- Job: back the pressure-sensitive rubber edge that runs round the base of a 61 kg indoor robot and stops it at a touch.
- Datum: the robot's upright axis, and the underside of its base plate.
- Base plate: round, steel, radius 310 mm, 6 mm thick. It is the only thing to fix to.
- Rubber edge: 18 mm high, 28 mm deep, self-adhesive over its whole back. Its lower side is level with the plate's underside.
- Bumper ring outside the rubber: inside radius 341.7 mm at the rubber's upper side. The rubber must stay just short of it.
- The rubber's lead, 3 mm thick, passes inward 72° to the left of the front, 12 mm above the datum.
- Load: inward hits at up to 0.7 m/s (15 J).
- Indoors, with wet floors near the door.
- 300 a year.

The plate's edge is 6 mm high and the rubber 18 mm, so two thirds of its back would hang free. A hoop 18 mm high closes that gap. I cut it as a strip from 2 mm mild steel, roll it to an inside radius of 310 mm and weld it to the plate, so both must be steel. The ends meet with a seam of about half a millimetre.

With 2 mm of steel and 28 mm of rubber the front lies at 340 mm, which leaves 1.7 mm to the bumper at the narrowest height. A thicker hoop would use up that gap.

The lead passes a 6 mm hole whose lower edge is 9 mm above the datum, 3 mm clear of the plate's top. Powder coating follows the welding and protects both pieces together.

The upper 12 mm stand free above the plate. Whether a hit at full speed bends them between the welds is to be tested.

The model, in CadQuery:

```python
"""Edge rail. A hoop, stitch welded round the base plate, that backs the safety edge over its whole height."""

import math
import cadquery as cq


def sin(a):
    return math.sin(math.radians(a))


def cos(a):
    return math.cos(math.radians(a))


EDGE_H = 18
EDGE_RAIL_GAP = 0.1
EDGE_LEAD, EDGE_LEAD_Z, EDGE_LEAD_D = 72, 46, 6  # where its lead passes the rail
PLATE_R = 310
PLATE_Z = 34
SHEET = 2

half_gap = EDGE_RAIL_GAP / 2
rail = (
    cq.Workplane(cq.Plane((0, 0, 0), xDir=(-sin(half_gap), cos(half_gap), 0), normal=(cos(half_gap), sin(half_gap), 0)))
    .center(PLATE_R + SHEET / 2, EDGE_H / 2)
    .rect(SHEET, EDGE_H)
    .revolve(360 - EDGE_RAIL_GAP, (-PLATE_R - SHEET / 2, 0, 0), (-PLATE_R - SHEET / 2, 1, 0))
)

x, y = PLATE_R * sin(EDGE_LEAD), -PLATE_R * cos(EDGE_LEAD)
lead_hole = (
    cq.Workplane(cq.Plane((x, y, EDGE_LEAD_Z - PLATE_Z), xDir=(-y, x, 0), normal=(x, y, 0)))
    .circle(EDGE_LEAD_D / 2)
    .extrude(2 * SHEET, both=True)
)

result = rail.cut(lead_hole)
```
